Inside a gel imaging cabinet, an upright wall keeps light from the electronics bay out of the dark chamber. Positions are (x, z): x from the cabinet's front, z above the bench, in mm.

- It meets inner faces at x 1.21 and 388.79, z 13.21 and 500.79, and the inside of a fascia 1.21 thick, whose outer face leans from (0, 347) to (40.5, 502). Sponge closes 18 mm at the corners.
- On the front panel, a door seal begins 8.5 into the chamber. On the rear panel, a socket opening begins 13.5 from the chamber face, in the bay.
- Bay side, M3, about 0.7 kg together: computer at (222.4, 312.2), (354.5, 312.2), (222.4, 469.7), (377.3, 469.7), 14.8 off the wall; control board 100 x 54 about (135, 205), 6.8 off; supply 74 x 62 about (287, 175); disk 76.6 x 61.7 about (85, 355).
- Interlock: 10 wide, 28 high, at (25, 295). Magnet: M4 at (25, 172.1).
- Grommet holes: 12 at (345, 487), 20 at (150, 470), 30 at (55, 420). Cord bush: 12, flats 10.8, at (235.5, 26).
- 300 a year.

The wall has to stop light at five edges and carry the electronics on one face. A single steel sheet of 1.21 mm, laser-cut and bent, does both.

Each edge has a flange about 14 mm wide that lies flat on its neighbour, so light meets a lap and not an open edge. Four flanges turn into the bay. At the front this matters: turned the other way, the flange would lie under about 5 mm of the door seal.

The rear flange turns into the chamber. In the bay it would reach 14.6 mm from the chamber face and cover the edge of the computer's socket opening.

The flanges stop short of the corners, where their bends would run into each other. Sponge fills those gaps.

The computer and control board stand on pressed standoffs, which keep their soldered side off the steel. The supply and disk lie flat on the wall, held by screws through 3.4 mm holes. The cord bush has a hole with two flats, so it cannot turn.

The model, in CadQuery:

```python
"""Partition."""

import math
import cadquery as cq

DEPTH, FOOT_H, TOP = 390, 12, 502
KNEE, SETBACK = 347, 40.5  # where the fascia starts to lean, and how far it falls back
T = 1.21  # sheet of chassis; every bend has one thickness inside
MID, BEND = T / 2, 2 * T
FLANGE = 14
SETOFF = 18
FLOOR = FOOT_H + T
LEAN = math.atan2(SETBACK, TOP - KNEE)
SLOPE = math.hypot(SETBACK, TOP - KNEE)
OUTLINE = [(0, FOOT_H), (DEPTH, FOOT_H), (DEPTH, TOP), (SETBACK, TOP), (0, KNEE)]
WALL = -160  # chamber face of the partition
BAY = WALL - T
CLEAR = {3: 3.4, 4: 4.5}
SHELF = 331
GRIP_Z = (FLOOR + SHELF) / 2
KEEPER_X = 25
INTERLOCK_Z = 295
INTERLOCK_CUT = (10, 28)
BOX_L, BOX_X = 316, 200.5
BOX_FRONT = BOX_X - BOX_L / 2
CABINET_RAIL_HOLES = (37, 229)
RAIL_X = BOX_FRONT + sum(CABINET_RAIL_HOLES) / 2
ARCH_PITCH = 120
ITX_X = 217.5
ITX_Z = 306
ITX_HOLES = [(159.84, 163.65), (136.98, 6.17), (4.9, 163.65), (4.9, 6.17)]  # Mini-ITX
CONTROL_HOLES = (100, 54)
CONTROL = (135, 205)
SUPPLY, SUPPLY_HOLES = (287, 175), (74, 62)
DISK, DISK_HOLES = (85, 355), (76.6, 61.7)  # 2.5 inch drive
BUSH_HOLE = 12
BUSH_FLATS = 10.8
BUSH = (RAIL_X + ARCH_PITCH / 2, 26)  # x and z of the cord bush
GROMMETS = {"lamp": (345, 487), "screen": (55, 420), "camera": (150, 470)}
GROMMET_SIZES = {"lamp": 12, "screen": 30, "camera": 20}  # hole
PRESSED = {"Standoff M3x8": 4.2, "Standoff M3x16": 5.4}  # the hole that each is pressed into


def on_wall(x=0, z=0):
    """A workplane on the chamber face, its normal into the sheet."""
    return cq.Workplane("XZ", origin=(x, WALL, z))


def flange(foot, inward, along, length):
    """Bent rim of the sheet, from its foot on the outline; it stands towards along x inward."""
    return (
        cq.Workplane(cq.Plane(origin=foot, xDir=inward, normal=along))
        .moveTo(FLANGE, 0)
        .lineTo(T + BEND, 0)
        .tangentArcPoint((T, BEND), relative=False)
        .lineTo(T, FLANGE + MID)
        .lineTo(2 * T, FLANGE + MID)
        .lineTo(2 * T, BEND)
        .tangentArcPoint((T + BEND, T), relative=False)
        .lineTo(FLANGE, T)
        .close()
        .extrude(length)
    )


sin, cos = math.sin(LEAN), math.cos(LEAN)
bottom = flange((SETOFF, WALL, FOOT_H), (0, 0, 1), (1, 0, 0), DEPTH - 2 * SETOFF)
top = flange((DEPTH - SETOFF, WALL, TOP), (0, 0, -1), (-1, 0, 0), DEPTH - SETBACK - 1.5 * SETOFF)
front = flange((0, WALL, SHELF - 2), (1, 0, 0), (0, 0, -1), SHELF - 2 - FOOT_H - SETOFF)
rear = flange((DEPTH, BAY, TOP - SETOFF), (-1, 0, 0), (0, 0, -1), TOP - FOOT_H - 2 * SETOFF)
fascia = flange(
    (SETBACK - SETOFF / 2 * sin, WALL, TOP - SETOFF / 2 * cos),
    (cos, 0, -sin),
    (-sin, 0, -cos),
    SLOPE - FLANGE - SETOFF / 2,
)

partition = (
    on_wall()
    .polyline(OUTLINE)
    .close()
    .offset2D(-BEND - T, "intersection")
    .extrude(T)
    .union(bottom)
    .union(top)
    .union(front)
    .union(rear)
    .union(fascia)
)

partition = partition.copyWorkplane(on_wall(KEEPER_X, INTERLOCK_Z)).rect(*INTERLOCK_CUT).cutBlind(T)
for name, hole in GROMMET_SIZES.items():
    partition = partition.copyWorkplane(on_wall(*GROMMETS[name])).circle(hole / 2).cutBlind(T)

bush = cq.Sketch().circle(BUSH_HOLE / 2).rect(2 * BUSH_HOLE, BUSH_FLATS, mode="i")
partition = partition.copyWorkplane(on_wall(*BUSH)).placeSketch(bush).cutBlind(T)

for place, pitches, d in (
    (SUPPLY, SUPPLY_HOLES, CLEAR[3]),
    (DISK, DISK_HOLES, CLEAR[3]),
    (CONTROL, CONTROL_HOLES, PRESSED["Standoff M3x8"]),
):
    partition = partition.copyWorkplane(on_wall(*place)).rarray(*pitches, 2, 2).circle(d / 2).cutBlind(T)

partition = (
    partition.copyWorkplane(on_wall(KEEPER_X, GRIP_Z))
    .circle(CLEAR[4] / 2)
    .cutBlind(T)
    .copyWorkplane(on_wall(ITX_X, ITX_Z))
    .pushPoints(ITX_HOLES)
    .circle(PRESSED["Standoff M3x16"] / 2)
    .cutBlind(T)
)

result = partition
```
